At the end of an overhead runway, a fixed stop must catch the buffer of a travelling carriage. It also carries the switch that reports overtravel.

Datum: centre of the stop's base, on the flat top of the runway beam.
- The beam extends 100 mm to each side and 90 mm behind. The rail begins 70 mm in front.
- The buffer strikes at the front, 195 mm up, on an 80 mm square pad that is welded to the stop.
- The switch sits on the inner side face. Its two M5 screws are 90 mm up, at 5 and 35 mm toward the front.
- Load at the buffer: 3 kN in service. The stop must survive 20 kN if the carriage fails to slow down.
- No dust or water may collect in it.
- 12 a year.

A short length of square tube gives flat faces for pad and switch, and resists bending in both directions. I take 120 x 120 x 6 mm in S235, sawn square and welded to the beam. It ends 10 mm short of the rail.

The pad reaches from 155 to 235 mm, so the tube is cut at 235 mm and backs it over its full height. At the base, the 20 kN case gives 20,000 x 195 = 3.9 kNm. Over a section modulus of about 94,000 mm³ that is 41 MPa, so the stop stays straight even when the buffer is overloaded.

The two M5 threads are tapped straight into the 6 mm wall from a drill jig, which saves a separate switch bracket. Before the switch is fitted, they also let air out while a cap is welded on the top, so this tube needs no vent hole.

The model, in build123d:

```python
"""Left stub."""

from build123d import *

RIGHT = (1, 0, 0)
LEFT = (-1, 0, 0)


def grid(xs, ys, zs):
    return [(x, y, z) for x in xs for y in ys for z in zs]


def pair(half, middle=0):
    return (middle - half, middle + half)


VENT = 6
STUB = 120
STUB_WALL = 6
STUB_H = 235
STUB_HOLES = grid([STUB / 2], pair(15, 20), [90])


def rods(d, way, points, length, mode=Mode.ADD):
    """A cylinder from each point along way."""
    with Locations(*[Plane(point, z_dir=way) for point in points]):
        Cylinder(d / 2, length, align=(Align.CENTER, Align.CENTER, Align.MIN), mode=mode)


def holes(d, way, points, depth):
    rods(d, way, points, depth, Mode.SUBTRACT)


def hollow_section(plane, w, h, wall):
    """Cold-formed hollow section to EN 10219."""
    with BuildSketch(plane) as section:
        RectangleRounded(w, h, 2 * wall)
        RectangleRounded(w - 2 * wall, h - 2 * wall, wall, mode=Mode.SUBTRACT)
    return section.sketch


height = STUB_H
switch = 1

with BuildPart() as stub:
    extrude(hollow_section(Plane.XY, STUB, STUB, STUB_WALL), height)
    if switch:
        holes(5, LEFT, [(x, switch * y, z) for x, y, z in STUB_HOLES], STUB_WALL)
    else:
        holes(VENT, RIGHT, [(-STUB / 2, 0, 40)], STUB_WALL)

result = stub.part
```
